Please design the inductor for an output filter at 13.56 MHz. Two go into each generator, 1,600 a year in all.

It should give about 0.37 µH as installed, between an earthed plate and a metal cover that will take roughly a quarter off its free value. The current is 7.7 A rms at 3 kW, and more circulates in the filter. Loss should stay near 10 W, with a light stream of fan air.

It stands on a 1.6 mm circuit board, which will be drilled to suit its ends. They are soldered, with 6 mm free behind the board. Above the board there is room for 70 long, 30 wide and 28 high. It has to stand firmly on its own joints, and its value mustn't drift as it warms.

A magnetic core would add loss at this frequency and drift as it warms, so this is a plain air coil, wound from copper wire and silver-plated. Current runs only in the outer 0.02 mm, so surface counts more than section, and 4 mm wire gives plenty of it. It also stands without a former.

There are 9.5 turns on a mean radius of 9.5 mm, over a length of 57. The usual coil formula gives 0.49 µH in free air, so about 0.37 is left between plate and cover, to be confirmed by measurement. The pitch is 6 mm. That leaves 2 mm between turns for the air. Their fields still crowd the current and about double the resistance, to some 0.09 ohm. That makes 5.3 W at 7.7 A, and 10 W is reached at about 10.5 A, circulating current included.

The half turn puts the two straight legs on opposite sides, 19 apart across the coil and 57 along it, so its weight is centred over the line between them. Only the stiffness of the soldered legs keeps it from rocking about that line, and it is ample: a sideways push of ten times the coil's own weight (68 grams) bends each leg with 43 N mm, or 7 MPa. The legs reach 16 below the axis and come 1.5 through the board for solder.

The part in FreeCAD (millimetres):

```python
"""Filter coil, drawn lying along Z with its legs toward -Y; the board's upper face is at Y = -12.9."""

import FreeCAD as App
import Part
from FreeCAD import Vector

COIL_R = 9.5
COIL_LEG = 16
COIL_WIRE = 4
COIL_PITCH = 6
COIL_TURNS = 9.5
COIL_LENGTH = COIL_PITCH * COIL_TURNS
wire = COIL_WIRE
pitch = COIL_PITCH
length = COIL_LENGTH

start = Vector(COIL_R, -COIL_LEG, 0)
turns = Part.makeHelix(pitch, length, COIL_R)
path = Part.Wire([
    Part.makeLine(start, Vector(COIL_R, 0, 0)),
    turns.Edges[0],
    Part.makeLine(Vector(-COIL_R, 0, length), Vector(-COIL_R, -COIL_LEG, length)),
])
profile = Part.Wire(Part.makeCircle(wire / 2, start, Vector(0, -1, 0)))
coil = path.makePipeShell([profile], True, True)

result = coil
Part.show(result)
```
